- One of a row of rollers on which a robot stands inside its rubber track.
- Datum: collar face of the roller's fixed axle; distances run outward.
- Axle: 15 mm in diameter, collar 18 mm; an end washer at 65 mm.
- Bearings: two, 15 x 24 x 5 mm, sealed, one against the collar and one just inside the washer.
- Belt: its inner face runs 16 mm from the axis, and its outer edge lies at 68 mm. Drive lugs on it, 14 mm wide and 6 mm high, pass centred at 26 mm.
- Next roller: 38 mm away.
- Load: up to 500 N when the track stands on a stone. About 830 rpm.
- Mud, grit, water.
- 280 a year.

Grit and water between belt and roller rule out a painted or bare metal rim; acetal runs wet, does not rust and turns cleanly from bar. The belt sets the diameter at 32 mm and the length at 68 mm.

The lugs need a way through, so a waist 16 mm wide goes down to 19 mm diameter and leaves them 0.5 mm below. It is the weak spot. With all 500 N at its edge it bends at 7.5 N m, about 20 MPa in a wall of 1.75 mm. Its bore stands only 0.25 mm off the axle, which backs it up if it gives.

Each end has a 23.92 mm seat that grips a bearing by 0.08 mm. The outer shoulder lies at 59.8 mm, which leaves that bearing 0.2 mm before the washer. Elsewhere the bore is opened to 21.6 mm.

The part in CadQuery (millimetres):

```python
"""Road roller."""

import cadquery as cq

ROLLER_R = 16
MAIN_S = 224
MAIN_W = 84
LUG_WAY = 16
ROLLER_S = 198
ROLLER_BEARING_S = (0, 59.8)
ROLLER_LENGTH = MAIN_S + MAIN_W / 2 - ROLLER_S
ROLLER_WAIST = (MAIN_S - ROLLER_S - LUG_WAY / 2, MAIN_S - ROLLER_S + LUG_WAY / 2)
ROLLER = [(23.92, 0, 0.3), (2 * ROLLER_R, 0, 1), (2 * ROLLER_R, ROLLER_WAIST[0]), (19, ROLLER_WAIST[0]), (19, ROLLER_WAIST[1]), (2 * ROLLER_R, ROLLER_WAIST[1]), (2 * ROLLER_R, ROLLER_LENGTH, 1),
          (23.92, ROLLER_LENGTH, 0.5), (23.92, ROLLER_BEARING_S[1]), (21.6, ROLLER_BEARING_S[1]), (21.6, ROLLER_WAIST[1] + 4), (15.5, ROLLER_WAIST[1] + 4), (15.5, ROLLER_WAIST[0] - 4),
          (21.6, ROLLER_WAIST[0] - 4), (21.6, 5), (23.92, 5)]


def broken(profile):
    """The (radius, height) corners of a turned profile, with its chamfers."""
    corners, out = [cq.Vector(p[0] / 2, p[1]) for p in profile], []
    for k, p in enumerate(profile):
        ends = [corners[k] + (corners[(k + j) % len(profile)] - corners[k]).normalized() * p[2] for j in (-1, 1)] if len(p) > 2 else [corners[k]]
        out += [(e.x, e.y) for e in ends]
    return out


roller = cq.Workplane("XZ").polyline(broken(ROLLER)).close().revolve(360, (0, 0, 0), (0, 1, 0))

result = roller
```
